Design the screw that closes a bench vise. Distances run back from the thrust face under its head.

The thrust face turns on a washer, 19 mm bore and 30 mm outside. Behind this the shank passes an 18.5 mm bore from 3 to 17 mm. A split pin for a 4 mm hole crosses the shank at 43.8 mm and holds a light return spring.

The fixed nut is Tr18 × 4, right-hand, 36 mm long. It lies from 78 to 114 mm when the vise is shut and from 218 to 254 mm when it is fully open, and must be engaged at both.

In front, an 11 mm round handle slides through the head, square to the axis, 23 mm ahead of the thrust face. 200 N at 157 mm turns it, which gives 10.4 kN of pull and 17 Nm in the thread. A folding handle can nearly triple that. Greased, with filings about. We build 5,000 vises a year, one screw in each.

Tension and torque act together, and an overpulled handle nearly triples both, so the spindle is C45 steel. The head is upset on the bar, which saves turning a 27 mm bar down to 18 mm over 254 mm.

The thread covers the last 182 mm, so it starts 72 mm behind the thrust face, 6 mm before the nut's nearest position. It runs out into a neck 13 mm in diameter and 8 mm long. This is the weakest section: 10.4 kN gives 78 MPa of tension and 17 Nm gives 40 MPa of shear, together about 104 MPa.

The head is 27 mm across and 35 mm long. Its 11.5 mm cross hole lets the handle slide, and leaves about 6 mm of metal in front. A 0.4 mm radius under the head eases the corner and still clears the washer's bore. The split pin's 4 mm hole crosses the full 18 mm shank, clear of the thread.

CAD program (CadQuery, mm):

```python
"""Spindle. The head stands on z = 0, and the shank points to -z."""

from math import radians, tan
import cadquery as cq

WALL_Y = 136
NOSE_Y = 150
THREAD_D, LEAD, FLANK, THREAD_ROOT, THREAD_GAP = 18, 4, 15, 13.5, 1.4
SHANK_L, THREAD_L, NECK_D, NECK_L, TIP_CHAMFER = 254, 182, 13, 8, 2.5
BOSS_D, BOSS_L, BOSS_R, BOSS_ROOT, HANDLE_HOLE = 27, 35, 3, 0.4, 11.5
WASHER_T = 3
SPRING_L = 19
PIN_HOLE = 4
PIN_D = 3.6
BOSS_Y = NOSE_Y + WASHER_T
SPRING_Y = WALL_Y - WASHER_T - SPRING_L
PIN_Y = SPRING_Y - WASHER_T - PIN_D / 2
HANDLE_Y = 176


def thread_grooves(root_r, crest_r, gap, start, turns):
    """The turns of a right-hand trapezoidal groove about Z, which is gap wide at its root."""
    mouth = gap + 2 * abs(crest_r - root_r) * tan(radians(FLANK))
    turn = (
        cq.Workplane("XZ")
        .polyline([(root_r, -gap / 2), (crest_r, -mouth / 2), (crest_r, mouth / 2), (root_r, gap / 2)])
        .close()
        .sweep(cq.Workplane(obj=cq.Wire.makeHelix(LEAD, LEAD, root_r)), isFrenet=True)
        .val()
    )
    return cq.Workplane().newObject(
        [turn.moved(cq.Location((0, 0, start + k * LEAD))) for k in range(turns)]
    )


r, neck = THREAD_D / 2, THREAD_L - SHANK_L
spindle = (
    cq.Workplane("XZ")
    .moveTo(0, -SHANK_L)
    .lineTo(r - TIP_CHAMFER, -SHANK_L)
    .lineTo(r, TIP_CHAMFER - SHANK_L)
    .lineTo(r, neck - TIP_CHAMFER)
    .lineTo(NECK_D / 2, neck)
    .lineTo(NECK_D / 2, neck + NECK_L)
    .lineTo(r, neck + NECK_L + TIP_CHAMFER)
    .lineTo(r, -BOSS_ROOT)
    .tangentArcPoint((BOSS_ROOT, BOSS_ROOT))
    .lineTo(BOSS_D / 2, 0)
    .lineTo(BOSS_D / 2, BOSS_L - BOSS_R)
    .tangentArcPoint((-BOSS_R, BOSS_R))
    .lineTo(0, BOSS_L)
    .close()
    .revolve(360, (0, 0, 0), (0, 1, 0))
)
spindle = spindle.cut(
    thread_grooves(THREAD_ROOT / 2, r + 0.2, THREAD_GAP, -SHANK_L - LEAD / 2, THREAD_L // LEAD + 2)
)

handle_hole = (
    cq.Workplane("YZ", origin=(0, 0, HANDLE_Y - BOSS_Y))
    .circle(HANDLE_HOLE / 2)
    .extrude(BOSS_D, both=True)
)
pin_hole = (
    cq.Workplane("XZ", origin=(0, 0, PIN_Y - BOSS_Y))
    .circle(PIN_HOLE / 2)
    .extrude(THREAD_D, both=True)
)

result = spindle.cut(handle_hole).cut(pin_hole)
```
